The switches of a transformer's tap changer have fixed contacts on insulating boards. Moving fingers slide over their front faces, and a lead from the winding arrives behind.

Distances are from the back of the board.

- The board is 20 mm thick, with a 20.3 mm hole for each contact.
- A tungsten-copper ring screws on from the front, M20 x 1.5, and stands from 20 to 45. Its last 6 mm are bored 16.1. It must clamp the contact to the board, and the contact's face must lie flush with its end.
- The lead's bare copper is 17.7 across. Its middle lies 26 behind the board, and it leaves at up to 25 degrees to either side.
- Other leads pass from 43.5 behind the board.
- 669 A, continuous. Two fingers press on the face with about 190 N in all.
- Mineral oil, soiled by arcs.
- 1,620 a year.

At 669 A every extra joint is a place that can heat, so the contact is one piece of copper from the lead to the running face. All its shapes are round, and it is turned from bar. Silver plating keeps the face's resistance low in the oil.

The stem is 20 mm: 669 / 314 mm² is 2.1 A/mm². The 16 mm nose is thinner, with 3.3.

Behind the board is a 28 mm head, which the ring pulls against the board. A 19 mm cross hole takes the lead, with room for the braze and 4.5 mm of copper beside and behind it. The head ends at 40, so it clears the other leads by 3.5. Being round, it can be turned to its lead's angle before the ring is tightened.

The thread starts 4.5 mm inside the board, so the ring can't run out of it. The nose is 11 long and the ring's lip only 6, so the ring bears on the board and never on the shoulder.

The part in CadQuery (millimetres):

```python
"""Short fixed contact."""

import cadquery as cq

LEAD_IN = 1
TAP_SOCKET = 19
BOARD_T = 20
CONTACT_D = 28
CONTACT_H = 25
STUD_D = 20
CONTACT_NOSE = (16, 11)
SOCKET_ZS = (54, 26)
SOCKET_END = 4.5


def lead_socket(d, z, bore):
    """A head behind the board, with a cross hole so far back, into which a lead is brazed."""
    head = cq.Workplane("XY").circle(d / 2).extrude(-(z + bore / 2 + SOCKET_END))
    hole = cq.Workplane("YZ").center(0, -z).circle(bore / 2).extrude(d, both=True)
    return head.cut(hole)


def contact_stem():
    """Passes through the board, whose back is z = 0, and ends in the running face."""
    (nose, length), face = CONTACT_NOSE, BOARD_T + CONTACT_H
    return (
        cq.Workplane("XY")
        .circle(STUD_D / 2)
        .extrude(face - length)
        .faces(">Z")
        .chamfer(LEAD_IN)
        .faces(">Z")
        .workplane()
        .circle(nose / 2)
        .extrude(length)
    )


def fixed_contact(socket_z):
    return lead_socket(CONTACT_D, socket_z, TAP_SOCKET).union(contact_stem())


result = fixed_contact(SOCKET_ZS[1])
```
